- It guides a sprung latch plunger that joins two hip plates in a leg brace.
- Datum: the middle of the inner hip joint, which is 14 mm wide; measured outward along the plunger.
- The carrying plate lies from 8 to 13 mm and has a 10 mm hole. The other plate's face is at 7 mm and slides past.
- Plunger, latched: 6.92 mm in diameter up to 17 mm, a 5 mm stem up to a shoulder at 22.7 mm, then a 4 mm tail.
- A cross pin, 1.5 × 8 mm, goes through the tail with its centre at 32.25 mm. It sets the latched depth.
- The plunger must stop after 7.3 mm of draw, and must never be able to stay drawn by being turned.
- A spring of 6.4 mm outside diameter pushes from the 17 mm step; it needs 13 mm.
- Room: a 10 mm wide slot from 14.3 mm outward, and a cover at 41.8 mm.
- Load: 1,040 N across the plunger at the plates.
- 60 needed yearly.

Guide, spring seat, end stop and anti-turn slot all fit in one sleeve, turned from 7075. Hard anodising gives the reamed 7 mm bore a wearing surface.

The sleeve is pressed into the plate from the inside, up to a 12 mm flange. The flange is 0.8 mm thick and stays 0.2 mm clear of the sliding plate. Over the mouth and plate the 1,040 N gives a mean of 26 MPa (7 × 5.8 mm); the overhung load raises this toward the mouth.

Beyond the plate the body is 9 mm in diameter, which leaves 0.5 mm on each side in the slot. The bore ends at 30 mm. That floor seats the spring and stops the plunger's shoulder after 7.3 mm.

A 2.5 mm slot takes the cross pin. Its floor at 31.5 mm sets the latched depth. The sleeve runs on to 40.5 mm, while the drawn pin reaches only 40.3 mm. So the pin never leaves the slot, and the plunger can't be turned and parked.

CAD program (CadQuery, mm):

```python
"""Plunger barrel."""

import cadquery as cq

PRESS = 0.04
EDGE = 0.4
CATCH_IN = 8
CATCH_T = 5
CATCH_OUT = CATCH_IN + CATCH_T
PLUNGER_D = 7
PLUNGER_TAIL = 4
BARREL_D, BARREL_BODY, BARREL_FLANGE, BARREL_START, BARREL_FLOOR, BARREL_END = 10, 9, 12, 7.2, 30, 40.5
REST_SLOT = 2.5
REST_FLOOR = 31.5

barrel = (
    cq.Workplane("XZ")
    .polyline([
        (PLUNGER_D / 2, BARREL_START + 0.3),
        (PLUNGER_D / 2 + 0.3, BARREL_START),
        (BARREL_FLANGE / 2, BARREL_START),
        (BARREL_FLANGE / 2, CATCH_IN),
        ((BARREL_D + PRESS) / 2, CATCH_IN),
        ((BARREL_D + PRESS) / 2, CATCH_OUT),
        (BARREL_BODY / 2, CATCH_OUT + 1),
        (BARREL_BODY / 2, BARREL_END - EDGE),
        (BARREL_BODY / 2 - EDGE, BARREL_END),
        ((PLUNGER_TAIL + 0.2) / 2, BARREL_END),
        ((PLUNGER_TAIL + 0.2) / 2, BARREL_FLOOR),
        (PLUNGER_D / 2, BARREL_FLOOR),
    ])
    .close()
    .revolve(360, (0, 0), (0, 1))
)

rest_slot = (
    cq.Workplane("XY", origin=(0, 0, REST_FLOOR))
    .box(BARREL_D, REST_SLOT, BARREL_END - REST_FLOOR, centered=(True, True, False))
)

result = barrel.cut(rest_slot)
```
